The front face of a laboratory instrument is a printed film on a metal plate. The film has two openings, one for a display and one for a lamp, and this part closes both from behind.

Datum: the centre of the display opening, on the film's underside; x right, y up.

- Display opening 72 × 24. Lamp opening 3.5 across at x 31, y 19.
- Behind the film, the display's face lies 3.0 back and the lamp's tip 2.0 back.
- The plate behind the film is 1.21 thick and can be cut to suit. It ends at y 25, and key holes begin at y -17.5.
- The display must read green, and splashes must not get past.
- A finger may push on it with 20 N.
- Wiped with alcohol and dilute bleach.

Needed: 100 a year.

One pane for both openings means one piece to stick and one seal line. It is a 76 × 28 rectangle with a 7 mm wide tongue that runs up to y 22.5 behind the lamp opening.

The pane laps the display opening by 2 mm all round, which gives about 400 mm² for adhesive. A 20 N push then loads the bond with 0.05 MPa on average, but the stretch nearest the finger takes far more. From the middle of the window, each long side carries 10 N over about 24 mm of its length, which is 0.2 MPa; from 7 mm beside a long side it is about 0.4 MPa. The push pulls the pane off the film and nothing behind holds it, so it needs a high-bond acrylic tape, and a push beside the edge is still to be tested. At the lamp the lap is 1.75 mm, and the tongue ends 2.5 mm below the plate's upper edge.

Green-tinted polycarbonate sheet is tough, and colours display and lamp alike. At 1 mm it lies within the plate's thickness and stays 1 mm clear of the lamp's tip. It is cut by laser; any discoloured edge is hidden under the film. Repeated wiping with alcohol is still to be tested on it.

The model, in FreeCAD:

```python
"""Display window."""

import math

import FreeCAD as App
import Part
from FreeCAD import Vector

LCD_WINDOW = (72, 24)
LAMP = (31, 19)
LAMP_D = 3.5
PANE_T = 1
PANE_LAP = 2


def pane_outline(play=0):
    x, y = (size / 2 + PANE_LAP + play for size in LCD_WINDOW)
    r = 2 + play
    k = r * (1 - math.sqrt(0.5))
    lamp_x, lamp_y = LAMP
    lamp_r = (LAMP_D + 2 * (PANE_LAP + play) - 0.5) / 2

    def line(a, b):
        return Part.LineSegment(Vector(*a), Vector(*b)).toShape()

    def arc(a, b, c):
        return Part.Arc(Vector(*a), Vector(*b), Vector(*c)).toShape()

    left, right = lamp_x - lamp_r, lamp_x + lamp_r
    return Part.Face(Part.Wire([
        line((-x + r, -y), (x - r, -y)),
        arc((x - r, -y), (x - k, -y + k), (x, -y + r)),
        line((x, -y + r), (x, y - r)),
        arc((x, y - r), (x - k, y - k), (x - r, y)),
        line((x - r, y), (right, y)),
        line((right, y), (right, lamp_y)),
        arc((right, lamp_y), (lamp_x, lamp_y + lamp_r), (left, lamp_y)),
        line((left, lamp_y), (left, y)),
        line((left, y), (-x + r, y)),
        arc((-x + r, y), (-x + k, y - k), (-x, y - r)),
        line((-x, y - r), (-x, -y + r)),
        arc((-x, -y + r), (-x + k, -y + k), (-x + r, -y)),
    ]))


pane = pane_outline().translated(Vector(0, 0, -PANE_T)).extrude(Vector(0, 0, PANE_T))

result = pane
Part.show(result)
```
